- Carries a drone's inertial module on its flight control board and keeps board vibration away from the sensors.
- The module is 20 x 20 x 10 mm with 2 mm corner radii, and weighs 16 g.
- The board offers a flat patch of the same 20 x 20 mm, free of components.
- The rotors turn at 2,600 rpm in hover and up to 4,500. Each has two blades.
- Hard landings reach 3 g.
- The module must stay parallel to the board.
- The place is inside the hull, dry.
- One an aircraft, 15,000 a year.

A light module needs a soft, even bed. I die-cut it from foam sheet, which needs only a simple blade.

The bed is four pads of 4 x 4 mm, one under each corner of the module. They stand 1 mm in from its edges, which keeps them inside its rounded corners, and far enough apart to keep it from tipping. All four stand on one polyester film, 0.1 mm thick, with the module's outline. It holds their spacing and makes the bed one piece, which fits the board's free patch. The foam is sticky on both faces, and the film on its underside. The pads are cut on the foam's liner, and the film is pressed on once the waste is stripped.

With the film they stand 6 mm high, of which 5.9 mm is foam. At 3 g the 16 g module presses with 0.016 × 29.4 / 64 = 0.0074 N/mm², so the load on the foam stays low. How much of the two-per-turn blade vibration, 87 Hz in hover, gets through depends on the foam's grade. That is to be tested with the module's lead attached, since the lead adds stiffness. The test must include a 3 g landing, since pads taller than they are wide can lean.

A single pad over the whole face, 3 mm thick, would be too stiff to keep this vibration out. Even a soft foam, with a modulus of about 0.05 N/mm², gives 0.05 × 400 / 3 = 6.7 N/mm, on which 16 g rings at 103 Hz. The blades excite 87 Hz in hover and up to 150 Hz, so in hover the module would shake about 3.5 times as much as the board, before damping. In the same foam the four pads give 0.05 × 64 / 5.9 = 0.54 N/mm and ring at 29 Hz, which is also below the rotors' 43 turns a second in hover. Before damping, the module then takes 1 / ((87 / 29)² - 1), about an eighth, of the blades' shake in hover, but still about five sixths of what an unbalanced rotor gives once a turn. A 3 g landing squeezes the pads by 0.9 mm.

The module sits 3 mm higher on them than on a 3 mm pad. I ask the harness's designer for 3 mm more lead, so that it stays slack.

The part in OpenSCAD (millimetres):

```openscad
// IMU pad: four foam pads on one film.

$fn = 96;

IMU_SIZE = [20, 20, 10];
IMU_PAD_T = 6;  // the pad's thickness includes its film
IMU_FILM_T = 0.1;
IMU_PAD_S = 4;  // each pad's side
IMU_PAD_EDGE = 1;  // how far each pad stands in from the module's edges
IMU_FILM_R = 2;

module film() {
    linear_extrude(IMU_FILM_T)
        offset(r = IMU_FILM_R)
            square([IMU_SIZE.x - 2 * IMU_FILM_R, IMU_SIZE.y - 2 * IMU_FILM_R], center = true);
}

module pads() {
    x = IMU_SIZE.x / 2 - IMU_PAD_EDGE - IMU_PAD_S / 2;
    y = IMU_SIZE.y / 2 - IMU_PAD_EDGE - IMU_PAD_S / 2;
    for (sx = [-1, 1], sy = [-1, 1])
        translate([sx * x, sy * y, 0])
            linear_extrude(IMU_PAD_T)
                square(IMU_PAD_S, center = true);
}

union() {
    film();  // the film joins the four pads
    pads();  // small and tall, so that the module rings below the rotors' speed
}
```
